A robot's plastic body stands on a metal deck and must be free to grow with heat. Ten of these hold it down, 1,000 a year.

Datum: the deck's underside, z up.

- Deck: 3 mm aluminium, with a slot 8.6 mm wide and 13.4 mm long at each place.
- Body: a 5 mm ASA shelf, its underside at z 8 and its top at z 13. The part is put in from above, through a hole 10.3 mm round with flats 8.3 mm apart, and bonded there.
- From below comes an M5 screw, 12 mm long and set in medium threadlocker, through a steel washer 18 mm across and 2 mm thick.
- The screw must be tightened fully without squeezing plastic or gripping the deck.
- The part slides up to 1.7 mm each way along the slot and must not turn in it.
- A seal between deck and shelf pushes the body up with about 36 N at each place.
- The underside is wet.

The screw needs something solid to tighten against. The shank is therefore 13 mm long, from the shelf's top to the deck's underside. The washer is clamped on its end and only touches the deck, held there by the seal's 36 N, so the body can slide.

The shank is 10 mm round with two flats 8 mm apart. In the 8.6 mm slot the flats guide it and stop it turning, and along the slot it has 3.4 mm in all, the 1.7 mm asked each way.

A head 16 mm across and 3 mm thick spreads the pull on the shelf and gives the adhesive a face. The M5 thread runs right through; the screw's threadlocker seals it against the wet below.

At 1,000 a year it suits bar turning: turned, tapped and parted off, then the flats are milled. Stainless 303 machines well and needs no coating that sliding would wear off.

The part in build123d (millimetres):

```python
"""Shelf nut. Its screw clamps a washer on its end and no plastic: the head bears only the seal's push, which holds that washer over the deck's slot. Its flats slide there and can't turn.

Drawn head down: z 0 is the shelf's top, and the end at z 13 is the deck's underside. DECK_Z is a height over the ground."""

from build123d import *

PITCH = {3: 0.5, 4: 0.7, 5: 0.8, 6: 1.0, 8: 1.25, 10: 1.5}
STANDOFF_H = 8
DECK_Z = 376
SEAL_Z = DECK_Z + STANDOFF_H
SHELF_T = 5
SHELF_NUT_D = 10
SHELF_NUT_FLATS = 8
SHELF_NUT_HEAD = (16, 3)
SHELF_TOP = SEAL_Z + SHELF_T
SHELF_NUT_LENGTH = SHELF_TOP - DECK_Z
SHELF_NUT = [(5 - PITCH[5], SHELF_NUT_LENGTH), (SHELF_NUT_D, SHELF_NUT_LENGTH, 1), (SHELF_NUT_D, 0), (SHELF_NUT_HEAD[0], 0, 0.3),
             (SHELF_NUT_HEAD[0], -SHELF_NUT_HEAD[1]), (5 - PITCH[5], -SHELF_NUT_HEAD[1])]
BASE, TOP = (Align.CENTER, Align.CENTER, Align.MIN), (Align.CENTER, Align.CENTER, Align.MAX)
SIDES = (1, -1)


def drilled(d, depth):
    Cylinder(d / 2, depth, align=TOP, mode=Mode.SUBTRACT)


def corners(profile):
    """The corners (radius, z) of a turned profile, with its chamfers cut."""
    spots, out = [Vector(p[0] / 2, p[1]) for p in profile], []
    for k, (p, at) in enumerate(zip(profile, spots)):
        near = (spots[k - 1], spots[(k + 1) % len(spots)])
        out += [at + (other - at).normalized() * p[2] for other in near] if len(p) > 2 else [at]
    return [(p.X, p.Y) for p in out]


def turned(profile):
    with BuildPart() as part:
        with BuildSketch(Plane.XZ):
            Polygon(*corners(profile), align=None)
        revolve(axis=Axis.Z)
    return part.part


with BuildPart() as nut:
    add(turned(SHELF_NUT))
    with Locations((0, 0, SHELF_NUT_LENGTH)):
        drilled(5, SHELF_NUT_LENGTH + SHELF_NUT_HEAD[1])
    with Locations(*[(hand * (SHELF_NUT_FLATS / 2 + 2), 0) for hand in SIDES]):
        Box(4, SHELF_NUT_D, SHELF_NUT_LENGTH, align=BASE, mode=Mode.SUBTRACT)

result = nut.part
```
